An operator opens and shuts the service valve of a vacuum trap with this knob, a quarter turn on a horizontal spindle, and must see from it which way the valve stands. Distances are along the spindle from its end shoulder.

- Spindle: 10 mm thick, with two flats 5.9 mm apart over the last 4.5 mm. They face up and down when the valve is open.
- An M4 stud stands 6.5 mm out of the shoulder, for a 0.5 mm washer and a nut that needs 4 mm of thread.
- Behind the shoulder: a fixed neck, 18 mm across, ends at 10 mm; a fixed nut, 31.2 mm over corners, ends at 17.5 mm. The knob moves 0.375 mm toward them as it shuts.
- The mark points down when open and sideways when shut.
- 0.6 N·m shuts the valve; the knob must survive 3 N·m.
- Baked at 150 °C.
- Free space: 28 mm beyond the shoulder.
- 200 a year.

Shutting takes 0.6 N·m, and at 39 mm across that is 0.6 / 0.0195 = 31 N at the rim, easy for fingers. Twelve flutes 1.3 mm deep give them grip.

The flats turn the knob through a slot 6 mm wide and 4 mm deep. Spread along the flats, 3 N·m bears at up to about 3000 / 43.5 = 69 MPa, a quarter of what 6061-T6 stands. The slot is 15 mm long, so its straight sides run 9 mm and the 8.1 mm flats never meet the rounded ends.

A 2 mm web closes the slot. The nut clamps it to the spindle's shoulder, and the stud is left with just the length for washer and nut.

Underneath, a 33 mm hollow lets the rim reach back over the fixed neck, still 2.6 mm short of the fixed nut when shut.

The mark is a curved window cut right through, 5 mm wide over 60°, square to the flats. It can't wear off like paint. The knob is milled from both sides and anodised black.

The part in FreeCAD (millimetres):

```python
"""Knob. z = 0 is its open rim, 14.5 mm behind the spindle's end shoulder; z runs away from the valve, and the mark lies toward +x."""

import math

import FreeCAD as App
import Part
from FreeCAD import Vector

EDGE = 0.5
TANG = 6
KNOB_D = 39
KNOB_H = 16.5
FLUTES = 12
FLUTE_R = 5
FLUTE_DEPTH = 1.3
KNOB_HOLLOW_D, KNOB_HOLLOW, KNOB_SLOT_L, KNOB_WEB, KNOB_HOLE = 33, 10.5, 15, 2, 4.2
WINDOW_R, WINDOW_W, WINDOW_ARC = 13, 5, 60


def polar(radius, angle):
    a = math.radians(angle)
    return Vector(radius * math.cos(a), radius * math.sin(a), 0)


def prism(curves, height):
    wire = Part.Wire([c.toShape() for c in curves])
    return Part.Face(wire).extrude(Vector(0, 0, height))


knob = Part.makeCylinder(KNOB_D / 2, KNOB_H)
flute = Part.makeCylinder(FLUTE_R, KNOB_H, Vector(KNOB_D / 2 + FLUTE_R - FLUTE_DEPTH, 0, 0))
knob = knob.cut([flute.rotated(Vector(0, 0, 0), Vector(0, 0, 1), i * 360 / FLUTES)
                 for i in range(FLUTES)])
knob = knob.makeChamfer(EDGE, [e for e in knob.Edges if e.CenterOfMass.z > KNOB_H - 0.01])
knob = knob.cut(Part.makeCylinder(KNOB_HOLLOW_D / 2, KNOB_HOLLOW))

x = TANG / 2
y = KNOB_SLOT_L / 2 - x
slot = prism([
    Part.LineSegment(Vector(x, -y, 0), Vector(x, y, 0)),
    Part.Arc(Vector(x, y, 0), Vector(0, KNOB_SLOT_L / 2, 0), Vector(-x, y, 0)),
    Part.LineSegment(Vector(-x, y, 0), Vector(-x, -y, 0)),
    Part.Arc(Vector(-x, -y, 0), Vector(0, -KNOB_SLOT_L / 2, 0), Vector(x, -y, 0)),
], KNOB_H - KNOB_WEB)
knob = knob.cut(slot)

hole = Part.makeCylinder(KNOB_HOLE / 2, KNOB_H)
r_in, r_out = WINDOW_R - WINDOW_W / 2, WINDOW_R + WINDOW_W / 2
a = WINDOW_ARC / 2
window = prism([
    Part.Arc(polar(r_out, -a), polar(r_out, 0), polar(r_out, a)),
    Part.Arc(polar(r_out, a), polar(WINDOW_R, a) + polar(WINDOW_W / 2, a + 90), polar(r_in, a)),
    Part.Arc(polar(r_in, a), polar(r_in, 0), polar(r_in, -a)),
    Part.Arc(polar(r_in, -a), polar(WINDOW_R, -a) + polar(WINDOW_W / 2, -a - 90), polar(r_out, -a)),
], KNOB_H)
knob = knob.cut([hole, window])

result = knob
Part.show(result)
```
